- Front bearing plate of a dial gauge's movement; it also carries the dial.
- Datum: pointer axis; x right, y up (mm).
- Shaft pivots: 1.16 in diameter. The one at (0, 0), of brass C360, passes through to the pointer; the one at (-11.03, 11.03), of stainless steel 303, is 0.8 long. They run dry with about 0.04 of play.
- Two 3 mm pillars at (7.50, -1.73) and (-0.98, 7.99) join it to a second plate 10 behind. Their 1.8 tenons are riveted over.
- The dial, 0.5 thick, lies flat on the front face. M1.6 x 3 screws hold it at (±4.7, -15.3).
- After riveting, screws with 4 mm heads pass this plate from the front at (±5, 11).
- The pivots carry well under 1 N.
- Indoors; 100,000 a year.

Hole positions matter here, strength hardly does. I stamp the plate from 1 mm brass C260 and size the two bearing holes to 1.2 mm afterwards. C260 is a good dry partner for the steel pivot. For the pointer's brass pivot it is a poorer one, as like metals tend to seize. But 1 N on 1.16 x 1 mm is only 0.9 MPa, and that shaft turns less than once, so I accept some wear there.

The dial lies on the front face, so nothing may stand above it. The tenon holes are countersunk to 2.8 mm and the rivets finish flush.

An M1.6 thread in 1 mm of brass has under three turns. Collars drawn out of the back lengthen it. They are 2.3 mm across with a 1.3 mm bore, and that bore yields only 1.3 mm³ of brass. Collars 0.6 mm high would take 1.7 mm³ each and couldn't be drawn, so I make them 0.3 mm high. Each then takes 0.85 mm³, which leaves room to pierce a hole of just under 0.8 mm first. The thread is 1.3 mm long, or about 3.7 turns, which is enough to hold the dial.

The outline joins the bearings, pillars and dial screws and leaves out the rest. A notch on the upper left and a cut-back edge on the right stay at least 2.1 mm from the centres at (±5, 11), so the 4 mm screw heads pass. The corners have 2 mm radii, and there is a 3 mm pilot hole.

CAD program (OpenSCAD, mm):

```openscad
// Front plate.

$fn = 96;
eps = 0.01;

MODULE = 0.3;
PINION_TEETH = 8;
SECTOR_TEETH = 96;
RATIO = SECTOR_TEETH / PINION_TEETH;
CENTRES = MODULE * (PINION_TEETH + SECTOR_TEETH) / 2;
PLATE_T = 1;
PLATE_CORNER = 2;
FRONT_PLATE = [[-13.5, 13.3], [-13.5, 8], [-8, 0], [-8, -18.6], [8, -18.6], [12, -1],
               [2.5, 7], [2.5, 11], [-1.9, 11], [-5, 7.9], [-10.4, 13.3]];
PILOT = [0, -10.5];
PILOT_D = 3;
BANK_L = 10.2;
BANK_ANGLE = 3.5;  // the second pillar stops the sector's arm this far behind its rest, so it stays in mesh without the link
COLLAR_BORE = 1.3;
COLLAR_H = 0.3;  // drawn collars lengthen the dial screws' threads; the bore yields no brass for 0.6
PILLAR_D = 3;
TENON_HOLE = 1.9;
TENON_HEAD = 2.8;
PIVOT_ANGLE = 135;
PIVOT_HOLE = 1.2;
SECTOR_ARM = 2;
TANG_R = 0.15;
HAIR_T = 0.05;
HAIR_END_R = 7;
HAIR_TAIL = 3.5;
HAIR_ANGLE = 155;
PIN_HOLE = 1.1;
DIAL_SCREWS = [[-4.7, -15.3], [4.7, -15.3]];
DIAL_SCREW_HOLE = 1.6;
SWEEP = 270;
SCALE_START = -45;
REST = -37;
TRAVEL = SCALE_START + SWEEP - REST;  // from the stop pin to full vacuum

function polar(r, angle) = [r * cos(angle), r * sin(angle)];
function turn(v, angle) = [v.x * cos(angle) - v.y * sin(angle),
                           v.x * sin(angle) + v.y * cos(angle)];

PIVOT = polar(CENTRES, PIVOT_ANGLE);
SECTOR_TURN = PIVOT_ANGLE - 180 + TRAVEL / RATIO / 2;
PILLARS = [turn([(HAIR_T - PIN_HOLE) / 2 - HAIR_END_R, TANG_R - HAIR_TAIL / 2], HAIR_ANGLE),
           PIVOT + turn([BANK_L, (SECTOR_ARM + PILLAR_D) / 2], SECTOR_TURN + BANK_ANGLE)];

module outline() {
    offset(r = -PLATE_CORNER) offset(delta = PLATE_CORNER)  // inner corners
        offset(r = PLATE_CORNER) offset(delta = -PLATE_CORNER)  // outer corners
            polygon(FRONT_PLATE);
}

module hole(d) {
    translate([0, 0, -COLLAR_H - eps])
        cylinder(d = d, h = COLLAR_H + PLATE_T + 2 * eps);
}

module tenon_hole() {
    sink = (TENON_HEAD - TENON_HOLE) / 2;
    hole(TENON_HOLE);
    translate([0, 0, PLATE_T - sink])
        cylinder(r1 = TENON_HOLE / 2, r2 = TENON_HEAD / 2 + eps, h = sink + eps);
}

difference() {
    union() {
        linear_extrude(PLATE_T) outline();
        for (place = DIAL_SCREWS)
            translate([place.x, place.y, -COLLAR_H])
                cylinder(d = COLLAR_BORE + PLATE_T, h = COLLAR_H + eps);
    }
    for (place = [[0, 0], PIVOT])
        translate(place) hole(PIVOT_HOLE);
    for (place = PILLARS)
        translate(place) tenon_hole();
    for (place = DIAL_SCREWS)  // tapped M1.6
        translate(place) hole(DIAL_SCREW_HOLE);
    translate(PILOT) hole(PILOT_D);
}
```
